This is the plain bearing next to the crank of an eccentric press. All lengths are from the front end of the steel tube that holds it.
- Seat in the tube: 125 H7, 152 mm deep. The tube is 171.45 mm across outside.
- Journal: 109.9 h6, hardened and ground, 160 rpm with frequent stops.
- The shaft's 150 mm collar runs 6 mm in front of the tube and must find a thrust face there. A fillet of 3 mm radius joins the collar to the journal.
- Load: 276 kN upward at each full blow. The crank overhangs to the front, so the shaft tilts in the bearing's mouth.
- Oil arrives by hand pump through a 5 mm hole in the top of the tube, 35 mm in.
- The bearing must not turn in its seat.
- 60 a year are needed.

Slow turning, high load and scant oil call for a tin bronze; I turn the bush from CuSn12. A length of 130 mm brings the pressure to 276,000/(110 x 130) = 19 MPa. The 6 mm flange, 150 across, is the collar's thrust face.

The outside is 0.09 mm over the seat for a press fit. Pressing closes the bore, so it is turned 0.07 mm large and ends at 110, with 0.1 mm of running clearance. From the mouth inward the bore is eased by 0.08 mm on the radius, tapering out over 60 mm, so the tilted shaft does not ride on the edge.

A groove round the back leads the oil to two pockets at the sides, away from the vertical load. Both stop at least 12 mm short of the bush's ends, which keeps the oil in. A pin hole in the flange, reamed on into the tube after pressing, stops the bush from turning.

The model, in FreeCAD:

```python
"""Front bush. The tube's front end is z = 0; z runs into the tube, and x points up."""

import FreeCAD as App
import Part
from FreeCAD import Vector

Y = Vector(0, 1, 0)
Z = Vector(0, 0, 1)
PLATE_25 = 25.4
PLATE_38 = 38.1
COLUMN_BACK = 510
WALL_X = 80
REAR_WALL_X = COLUMN_BACK - PLATE_25
TUBE_X0 = 64
FRONT_BUSH = (110, 125, 150, 130)
BUSH_EASE = (0.08, 57)
OIL_GROOVE, OIL_DEEP, BUSH_PIN = 6, 1.5, (6, 16, 4)  # the pin: across, long, proud of the tube
OIL_HOLE, OIL_POCKET_D, OIL_LAND = 5, 40, 12  # a pocket's curve, and the land that closes each of its ends
BUSH_FLANGE = 6
TIGHT = 0.09
CLOSE_IN = 0.07  # a bronze bush is bored larger by what pressing it in takes back
BUSH_OIL_XS = (WALL_X + PLATE_38 / 2, REAR_WALL_X + PLATE_25 / 2)


def oblong(w, h, u=0, v=0):
    return [(u + a * w / 2, v + b * h / 2) for a, b in ((-1, -1), (1, -1), (1, 1), (-1, 1))]


def lathe(corners):
    """Revolves corners (r, z) about Z."""
    points = [Vector(r, 0, z) for r, z in corners]
    face = Part.Face(Part.makePolygon(points + points[:1]))
    return face.revolve(Vector(0, 0, 0), Z, 360)


def drill(starts, way, d, depth):
    return [Part.makeCylinder(d / 2, depth, start, way) for start in starts]


def pin_radius(bush):
    return (bush[1] + bush[2]) / 4


def oil_pockets(bore, ways, z0, z1, feed):
    """Pockets in a bore that runs from z0 to z1, toward the sides that carry no load. Each is closed at both ends, and has a feed hole."""
    cuts = drill([way * ((bore - OIL_POCKET_D) / 2 + OIL_DEEP) + Z * (z0 + OIL_LAND) for way in ways], Z, OIL_POCKET_D, z1 - z0 - 2 * OIL_LAND)
    for way in ways:
        cuts += drill([Vector(0, 0, feed)], way, OIL_HOLE, bore)
    return cuts


def plain_bush(sizes, ease=None):
    """The flange's back is z = 0."""
    bore, seat, rim, long = sizes
    r, out = (bore + CLOSE_IN) / 2, (seat + TIGHT) / 2
    mouth = [(r, ease[1]), (r + ease[0], 3 - BUSH_FLANGE)] if ease else [(r, 3 - BUSH_FLANGE)]
    return [(r + 3, -BUSH_FLANGE), (rim / 2, -BUSH_FLANGE), (rim / 2, 0), (out, 0), (out, long - 3), (out - 1, long), (r + 1, long), (r, long - 1), *mouth]


sizes = FRONT_BUSH
oil = BUSH_OIL_XS[0] - TUBE_X0
ease = BUSH_EASE

bore, seat, _, long = sizes
bush = lathe(plain_bush(sizes, ease))
bush = bush.cut(lathe(oblong(2 * OIL_DEEP, OIL_GROOVE, u=seat / 2, v=oil)))
for tool in oil_pockets(bore, (Y, -Y), 0, long, oil):
    bush = bush.cut(tool)
for tool in drill([Vector(-pin_radius(sizes), 0, 0)], -Z, BUSH_PIN[0] - 0.02, BUSH_FLANGE):
    bush = bush.cut(tool)

result = bush.removeSplitter()
Part.show(result)
```
